The mower's floating shell needs a band round its front that meets obstacles first, from 70 mm above the ground up.

Origin is on the ground under the rear axle's middle, x forward. The shell's rim is at z 99: flanks at y ±164, corners of 102 mm radius, nose at x 363 with a 282 mm radius. Shell bosses for 3.5 mm screws point down, their tips at (140, ±123, 160), (240, ±130, 148) and (320, ±80, 134).

The shell may float 5 mm, then this part has to stop it against ears on the tub at z 118 to 122. These end at y ±110.3 (x 140), at y ±117.5 (x 240), and at x 307.7 (y ±80). Rear wheels reach x 88. Casters sweep 57 mm round (268, ±80), up to z 82.

Worst hit: 8 kg at 0.42 m/s, 0.7 J. Sun and rain, 20,000 a year.

The band follows the shell's rim and stands 1.5 mm proud of it, so it touches first. It runs from z 62 to 99, which covers the 70 mm asked, and starts at x 104, 16 mm ahead of the wheels.

PC-ABS takes repeated knocks, but sun turns the plain grade brittle, so it has to be a UV-stabilised one in a dark colour. The wall is 2.8 mm at the lower edge and 3.7 mm near the top, where an inward ledge 3 mm thick stiffens it and carries six lugs.

The shell's bosses end far above the rim, so a hollow tower rises from each lug to the boss. The screw goes up inside it and clamps a 3 mm end wall. Towers 14 mm across at the tip, with 1° of draft, come to within 5 mm of the tub's ears. They are the float's stops as well, and no extra piece is needed.

All of it draws up and down from one injection mould without slides.

CAD program (build123d, mm):

```python
"""Bumper."""

import math
from build123d import *

WALL = 3  # band (nominal), ledge, lugs and end walls of the towers
DRAFT = 1
CORE_DRAFT = 0.6
CLEAR = 3.9
RIM_Z = 99  # seam between shell and bumper
NOSE_X, NOSE_R, FLANK_Y, CORNER_R = 363, 282, 164, 102  # plan at the seam
BUMPER_Z, BUMPER_BACK, BUMPER_PROUD = 62, 104, 1.5
TOWER_Z, TOWER_D = 134, 14
BUMPER_SCREWS = [(x, side * y, z) for x, y, z in ((140, 123, 160), (240, 130, 148), (320, 80, TOWER_Z)) for side in (-1, 1)]  # tips of the towers
CASTER_X = 268
PLATE_WALL = 3.5


def slope(degrees):
    return math.tan(math.radians(degrees))


def block(x0, x1, y0, y1, z0, z1):
    return Solid.make_box(x1 - x0, y1 - y0, z1 - z0, Plane((x0, y0, z0)))


def turned(*profile):
    """A profile of (radius, z), revolved about Z."""
    return Solid.revolve(Face(Wire.make_polygon([(r, 0, z) for r, z in profile])), 360, Axis.Z)


def rod(d, z0, z1):
    return Solid.make_cylinder(d / 2, z1 - z0, Plane.XY.offset(z0))


def boss(d, root, tip, draft=CORE_DRAFT):
    """A drafted boss or core pin, d across at its tip."""
    return turned((0, root), (d / 2 + abs(tip - root) * slope(draft), root), (d / 2, tip), (0, tip))


def tower(root, tip):
    """A hollow tower that a screw passes at its tip: its outside, and its core."""
    return boss(TOWER_D, root, tip, DRAFT), [boss(TOWER_D - 4.6, root - PLATE_WALL, tip - WALL, DRAFT), rod(CLEAR, tip - WALL, tip)]


def facet(point, heading, lean):
    """A flat face through a point: it looks toward heading, and leans back from upright."""
    a, b = math.radians(heading), math.radians(lean)
    return point, (math.cos(a) * math.cos(b), math.sin(a) * math.cos(b), math.sin(b))


def faceted(solid, facets, inset=0, sides=(1, -1)):
    """What is left of a solid behind the facets, and behind their mirror images."""
    for point, normal in facets:
        for side in sides if abs(Vector(normal).Y) > 1e-6 else (1,):
            p, n = (Vector(v.X, side * v.Y, v.Z) for v in (Vector(point), Vector(normal).normalized()))
            solid = solid.split(Plane(p - n * inset, z_dir=n), keep=Keep.BOTTOM)
    return solid


def nose_plan(z, inset, back, reach=0):
    """Straight flanks, with corners and nose as tangent arcs, closed at x = back."""
    centre_y, r, y = FLANK_Y - CORNER_R, CORNER_R - inset, FLANK_Y - inset
    turn = math.asin(centre_y / (NOSE_R - CORNER_R))
    centre_x = NOSE_X + reach - NOSE_R + (NOSE_R - CORNER_R) * math.cos(turn)
    corner = lambda side: [(centre_x + r * math.cos(a), side * (centre_y + r * math.sin(a)), z) for a in (math.pi / 2, 1, turn)]
    right, left = corner(-1), corner(1)[::-1]
    return Wire([Edge.make_line((back, -y, z), right[0]), Edge.make_three_point_arc(*right),
                 Edge.make_three_point_arc(right[2], (NOSE_X + reach - inset, 0, z), left[0]), Edge.make_three_point_arc(*left),
                 Edge.make_line(left[2], (back, y, z)), Edge.make_line((back, y, z), (back, -y, z))])


def nose_body(levels, back):
    return Solid.make_loft([nose_plan(z, inset, back) for z, inset in levels], ruled=True)


ledge = RIM_Z - WALL
with BuildPart() as bumper:
    add(nose_body([(BUMPER_Z, 0.6 - BUMPER_PROUD), (RIM_Z, -BUMPER_PROUD)], BUMPER_BACK - 5))
    add(nose_body([(BUMPER_Z - 1, WALL + 0.4 - BUMPER_PROUD), (ledge, WALL + 0.8 - BUMPER_PROUD)], 90), mode=Mode.SUBTRACT)
    add(nose_body([(ledge - 1, 8), (RIM_Z + 1, 7.8)], 90), mode=Mode.SUBTRACT)
    add(faceted(block(90, 110, -200, 200, 50, 110), [facet((BUMPER_BACK, 0, RIM_Z), 0, 3)]), mode=Mode.SUBTRACT)
    with BuildSketch(Plane.XY.offset(ledge)):  # lugs
        for x, y, _ in BUMPER_SCREWS:
            outward = math.copysign(90 if x < CASTER_X else 15, y)
            with Locations(Location((x, y), outward)):
                Circle(TOWER_D / 2 + 2)
                Rectangle(FLANK_Y - abs(y) - 4 if x < CASTER_X else 25, TOWER_D + 4, align=(Align.MIN, Align.CENTER))
    extrude(amount=WALL)
    for x, y, z in BUMPER_SCREWS:
        outside, core = tower(RIM_Z, z)
        with Locations((x, y)):
            add(outside)
            add(core, mode=Mode.SUBTRACT)

result = bumper.part
```
